An adjustable stay braces the machine's main arm. This piece is the eye at its head end, and we build 200 a year. The datum is the eye's pin axis, at mid-width. The eye turns on a 40 mm pin between two ears whose inner faces are 88 mm either side. Two flanged bronze bushes are pressed in from the ends: 46 mm outside diameter, 38 mm long, flange 2 mm thick. Leave 0.5 mm of play at each flange. The stay's round shank, 45 mm in diameter, arrives square to the pin at mid-width. Its end is pointed down to a 9.8 mm pip, 2 mm long, whose shoulder is 32 mm from the pin axis, and it is welded on with full penetration. Allow for 30 kN of pull or push, which is an estimate. The joint is greased through an M6 nipple and lives in concrete dust.

With two bushes, a grease space and ears 176 mm apart, the natural shape is a thick sleeve turned from S355, which welds well to the shank.

Its length is 176 less two flanges and two gaps of play, or 171 mm. The outside is 76 mm and the bore 46 mm, so the wall is 15 mm. Load enters at the middle and leaves at the bushes' centres, about 66 mm away. With the weld flat cut away, bending is 15 kN × 66 mm / 33,000 mm³ = 30 MPa.

A flat is milled 32 mm from the axis to give the weld a square root. A 10 mm seat, 2 mm deep, takes the shank's pip and centres it before welding. The wall behind the flat is still 9 mm, and 7 mm under the seat. The nipple's hole lies at mid-length, between the two bushes, so grease reaches both. It is a quarter turn from the flat, clear of the weld.

The part in build123d (millimetres):

```python
"""Wide eye."""

import math
from collections import namedtuple
from build123d import *

FORK = 88
BOX = 75
LUG = 43
BUSH = {30: (36, 30, 46), 40: (46, 38, 60), 50: (58, 45, 72)}
BUSH_FLANGE = 2
NIPPLE_THREAD = 6  # DIN 71412, between the two bushes
EYES = {"Wide eye": (40, FORK), "Middle eye": (40, BOX), "Narrow eye": (40, LUG)}  # pin, half gap
EYE_D = 76
EYE_FLAT = 32
POINT_D = 10
POINT_L = 2
TOP_SIDE = Plane((0, 0, 0), x_dir=(0, 0, 1), z_dir=(0, 1, 0))  # the side of a round piece that carries its ports or its nipple
Lug = namedtuple("Lug", "x y r")  # a round end about a pin; hollow if r is negative


def heading(a, b):
    return math.degrees(math.atan2(b[1] - a[1], b[0] - a[0]))


def on_link(origin, angle, point):
    c, s = math.cos(math.radians(angle)), math.sin(math.radians(angle))
    return origin[0] + point[0] * c - point[1] * s, origin[1] + point[0] * s + point[1] * c


def outline(*corners):
    """A face through corners (x, y), rounded corners (x, y, radius) and, anticlockwise, round Lugs."""
    spans, edges = [], []
    for a, b in zip(corners, corners[1:] + corners[:1]):
        ra, rb = (c.r if isinstance(c, Lug) else 0 for c in (a, b))
        normal = heading(a, b) - math.degrees(math.acos((ra - rb) / math.dist(a[:2], b[:2])))
        spans.append([Vector(on_link(a, normal, (ra, 0))), Vector(on_link(b, normal, (rb, 0)))])
    ways = [(end - start).normalized() for start, end in spans]
    for k, corner in enumerate(corners):
        if len(corner) == 3 and not isinstance(corner, Lug):
            back = corner[2] * math.tan(math.radians(ways[k - 1].get_angle(ways[k])) / 2)
            spans[k - 1][1] -= ways[k - 1] * back
            spans[k][0] += ways[k] * back
    for k, (start, end) in enumerate(spans):
        if (start - spans[k - 1][1]).length > 1e-6:
            edges.append(Edge.make_tangent_arc(spans[k - 1][1], ways[k - 1], start))
        edges.append(Edge.make_line(start, end))
    face = Face(Wire(edges))
    return face if face.normal_at().Z > 0 else -face


def rounded(corners, r):
    return outline(*[(*c, r) for c in corners])


def panel(x0, x1, y0, y1, r=0):
    return rounded([(x0, y0), (x1, y0), (x1, y1), (x0, y1)], r)


def half_section(*corners):
    """Radius and height of a turned piece."""
    return Plane.XZ * outline(*corners)


def ring_section(d, bore, z0, z1, c=0.5):
    a, b = bore / 2, d / 2
    inside = [(a + c, z1), (a, z1 - c), (a, z0 + c), (a + c, z0)] if bore else [(0, z1), (0, z0)]
    return half_section((b - c, z0), (b, z0 + c), (b, z1 - c), (b - c, z1), *inside)


def drum(d, z0, z1, points=((0, 0),), plane=Plane.XY, mode=Mode.ADD):
    extrude([plane.location * Pos(*p, min(z0, z1)) * Face(Wire.make_circle(d / 2)) for p in points], abs(z1 - z0), mode=mode)


def holes(d, z0, z1, points=((0, 0),), plane=Plane.XY):
    drum(d, z0, z1, points, plane, Mode.SUBTRACT)


def slab(sketch, z0, z1, plane=Plane.XY, mode=Mode.ADD):
    extrude(plane.offset(min(z0, z1)) * sketch, abs(z1 - z0), mode=mode)


def window(sketch, z0, z1, plane=Plane.XY):
    slab(sketch, z0, z1, plane, Mode.SUBTRACT)


def bored_ring(d, bore, z0, z1, c=0.5):
    with BuildPart() as ring:
        revolve(ring_section(d, bore, z0, z1, c), Axis.Z)
    return ring.part


def greased(ring, z=0):
    with BuildPart() as boss:
        add(ring)
        holes(NIPPLE_THREAD, 0, 50, [(z, 0)], TOP_SIDE)
    return boss.part


def bushed_half(gap):
    return gap - BUSH_FLANGE - 0.5


def eye_ring(pin, gap):
    return greased(bored_ring(EYE_D, BUSH[pin][0], -bushed_half(gap), bushed_half(gap), 1))


ring = eye_ring(*EYES["Wide eye"])

with BuildPart() as eye:
    add(ring)
    window(panel(EYE_FLAT, EYE_D, -EYE_D, EYE_D), -FORK, FORK)
    holes(POINT_D, EYE_FLAT - POINT_L, EYE_FLAT, plane=Plane.YZ)

result = eye.part
```
